A hollow ring in a prosthetic foot is compression spring, twist spring and air pump in one. It is made of two identical pieces, joined airtight at mid-height; design that piece.

Datum: the joint plane and the shaft axis. The metal flange's rim is at 10 mm. Its seat runs from Ø29 to Ø49 with its floor at 14, and has 14 holes, Ø5.5 x 3.1 deep, on Ø38 at 24° pitch. The fifteenth place is free for an air port. A fixed neck of Ø29 stands inside the ring.

The port holds a valve, Ø7.5 x 13.5 with a Ø8.1 barb, parallel to the axis at radius 27.5. The flange leaves a notch of Ø14 for it, centred at radius 28. The ports of the two pieces stand in line, one pointing up and one down.

The ring shortens by up to 15 mm, which brings the rims 5 mm apart, and should reach about 13 mm at 1,500 N. It twists 9° with 23 N m. It must pump to 57 kPa below ambient. 3,000 a year.

The piece must fold almost flat at each step and still carry 1,500 N, so it is a thin bellows in polyurethane of 98 Shore A, injection moulded.

The inner wall is 2 mm thick, 1.6 where it leans, and the outer 2.5 at the seam, plus a rim of 0.4. Both lean so that they fold outward, away from the neck. Between them lie about 13 cm³ of air. The bore widens from Ø31 to Ø36 at the seam, which leaves 3.5 mm beside the neck for the weld bead.

The foot ends at 15 mm, 1 mm beyond the seat's floor, which gives the preload. Fourteen pegs carry the twist. Both seam faces lie in one plane, with 0.5 mm of stock, so that one flat hot plate can weld them.

The port's bore is Ø7.3, so it grips the valve. A groove up the outer wall keeps the airway open when the folded walls touch. The bore's pin is drawn first, which lets the inner wall give way as it is stripped off the core. Force, weld life and set need testing.

The two ports face each other, and the ring must shorten by 13 to 15 mm with two folded walls between them. The preload pushes the foot, and the port with it, 1 mm toward the joint plane. Undersides drawn at 4.8 mm would then be at 3.8, only 7.6 mm apart, and would stop it short. The port's underside is therefore flat and drawn at 11.1 mm. Once fitted it is at 10.1, just above the rim's level: at full stroke 2 x 10.1 - 15 = 5.2 mm remain between the two, against 5 between the rims. The floor of the valve's bore is drawn at 14 mm, and the port's top at 27.5, level with the valve's end.

The air comes in from the side, at the roof of the air room. The outer wall's face is at radius 24.9 just below the port, so a groove that reached further would cut through it and the pump would leak. The groove ends at 23.6 there, which leaves about 1.3 mm of wall. It opens the outer wall only from about 10 mm up. That is where air remains longest, as the seats' floors are still 13 mm apart at full stroke. It runs up to 13.8 mm, 0.8 into the roof, and leaves 1.2 mm of roof above it.

A hollow of Ø4.4 in the floor of the valve's bore, 1.5 mm deep, takes the bill of the intake valve, which stands out by 0.8 mm, and a slot of the same depth joins it to the groove. Under the hollow 1.4 mm remains. The slot runs about 0.8 mm past the side of the bore, so the pin stretches the bore as it is drawn, about as much as the valve's barb does later.

The space under the port can't be drawn along the axis, so the mould's outside opens sideways, in two jaws that part through the middle of the port.

The model, in CadQuery:

```python
"""Ring half."""

import cadquery as cq

SEAT_D = 49
SEAT_DEPTH = 4
SEAT_CORNER_R = 0.762
PEGS = 15
PEG_D = 5.5
PEG_H = 3
PEG_TIP = 0.4
PEG_CIRCLE_D = 38
RING_D, RING_END_D, RING_H = 61.5, 52.6, 20
RING_BULGE_R, BEAD_W, BEAD_H = 40, 0.4, 0.5
RING_BORE_D, RING_BELLY_D, BELLY_H, BELLY_R = 31, 36, 4.5, 4  # the bore widens toward the seam, which leaves the weld's bead clear of the neck
RING_SHOULDER_H, RING_SHOULDER_R, RING_ROOF_T = 11.4, 2, 2
INNER_WALL, INNER_SEAM_W, OUTER_SEAM_W = 2, 2, 2.5
ROOM_ROOF_D, ROOM_CORNER_R, ROOM_KNEE_H, ROOM_KNEE_R = 44.5, 1.3, 4, 6
RING_PRELOAD, RING_PLAY = 1, 0.1  # each end is drawn so far into its seat
MELT_STOCK = 0.5  # one flat hot plate takes so much off both seam faces of each half; they are drawn as moulded, so far into their partners
PORT_R, PORT_D, PORT_ROOT, PORT_TOP, PORT_EDGE_R = 27.5, 12, 11.1, 27.5, 2.5  # its underside keeps above the flange's rim even when the preload has pushed it in, which leaves the folded walls their room between the two ports
PLENUM_D, PLENUM_Z, INLET_L, INLET_W = 4.4, 12.5, 4.4, 1.8  # room for the intake valve's bill, and a slot from there to the groove
PASSAGE_W, PASSAGE_L, PASSAGE_R, PASSAGE_H = 2.4, 2.8, 22.4, 13.8  # a groove up the outer wall and into the roof, which stays open where the folded walls touch
VALVE_D = 7.5
VALVE_L = 13.5
VALVE_PRESS = 0.2
DRAFT = 1

RING_FOOT = RING_H / 2 + RING_PRELOAD + SEAT_DEPTH


def round_corners(sketch, *corners):
    """Rounds the corners nearest to (x, y, radius) of the sketch."""
    for x, y, radius in corners:
        sketch.reset().vertices(cq.selectors.NearestToPointSelector((x, y, 0))).fillet(radius)
    return sketch.reset()


def ring_bore():
    """What the inner wall encloses."""
    bore, belly = RING_BORE_D / 2, RING_BELLY_D / 2
    section = cq.Sketch().polygon(
        [(0, -MELT_STOCK), (belly, -MELT_STOCK), (belly, 0), (bore, BELLY_H), (bore, RING_FOOT), (0, RING_FOOT), (0, -MELT_STOCK)]
    )
    round_corners(section, (bore, BELLY_H, BELLY_R))
    return cq.Workplane("XZ").placeSketch(section).revolve(360, (0, 0, 0), (0, 1, 0))


def ring_room():
    """The air between the walls of one half, and the passage up to the port."""
    lip, seam = RING_BELLY_D / 2 + INNER_SEAM_W, RING_D / 2 - OUTER_SEAM_W
    inner, outer, roof = RING_BORE_D / 2 + INNER_WALL, ROOM_ROOF_D / 2, RING_FOOT - RING_ROOF_T
    section = cq.Sketch().polygon(
        [(lip, -MELT_STOCK), (seam, -MELT_STOCK), (seam, 0), (outer, roof), (inner, roof), (inner, ROOM_KNEE_H), (lip, 0), (lip, -MELT_STOCK)]
    )
    round_corners(section, (outer, roof, ROOM_CORNER_R), (inner, roof, ROOM_CORNER_R), (inner, ROOM_KNEE_H, ROOM_KNEE_R))
    passage = (
        cq.Workplane("XY", origin=(PASSAGE_R, 0, -MELT_STOCK))
        .slot2D(PASSAGE_L, PASSAGE_W)
        .extrude(PASSAGE_H + MELT_STOCK, taper=DRAFT)
    )
    return cq.Workplane("XZ").placeSketch(section).revolve(360, (0, 0, 0), (0, 1, 0)).union(passage)


seam, end, foot, port = RING_D / 2, RING_END_D / 2, SEAT_D / 2 - RING_PLAY, PORT_D / 2
floor = PORT_TOP - VALVE_L

outline = (
    cq.Workplane("XY")
    .polyline([
        (end, RING_H / 2), (foot, RING_SHOULDER_H), (foot, RING_FOOT - SEAT_CORNER_R), (foot - SEAT_CORNER_R, RING_FOOT), (0, RING_FOOT),
        (0, -MELT_STOCK), (seam + BEAD_W, -MELT_STOCK), (seam + BEAD_W, 0), (seam, BEAD_H),
    ])
    .radiusArc((end, RING_H / 2), -RING_BULGE_R)
    .close()
)
section = round_corners(cq.Sketch().face(outline.val()), (foot, RING_SHOULDER_H, RING_SHOULDER_R))
half = cq.Workplane("XZ").placeSketch(section).revolve(360, (0, 0, 0), (0, 1, 0))

pegs = (
    cq.Workplane("XY", origin=(0, 0, RING_FOOT))
    .polarArray(PEG_CIRCLE_D / 2, 360 / PEGS, 360 / PEGS, PEGS - 1, fill=False)
    .circle(PEG_D / 2)
    .extrude(PEG_H)
)
half = half.union(pegs).faces(">Z").edges().chamfer(PEG_TIP)

# The port stands beside the foot, with a flat underside above the wall that folds
half = half.union(
    cq.Workplane("XY", origin=(PORT_R, 0, PORT_ROOT))
    .circle(port)
    .extrude(PORT_TOP - PORT_ROOT)
    .faces("<Z")
    .edges()
    .fillet(PORT_EDGE_R)
)
half = half.cut(ring_bore()).cut(ring_room())

valve = cq.Workplane("XY", origin=(PORT_R, 0, floor)).circle((VALVE_D - VALVE_PRESS) / 2).extrude(VALVE_L)
plenum = cq.Workplane("XY", origin=(PORT_R, 0, PLENUM_Z)).circle(PLENUM_D / 2).extrude(floor - PLENUM_Z)
inlet = cq.Workplane("XY", origin=(PORT_R - INLET_L, 0, PLENUM_Z)).box(
    INLET_L, INLET_W, floor - PLENUM_Z, centered=(False, True, False)
)

result = half.cut(valve).cut(plenum).cut(inlet)
```
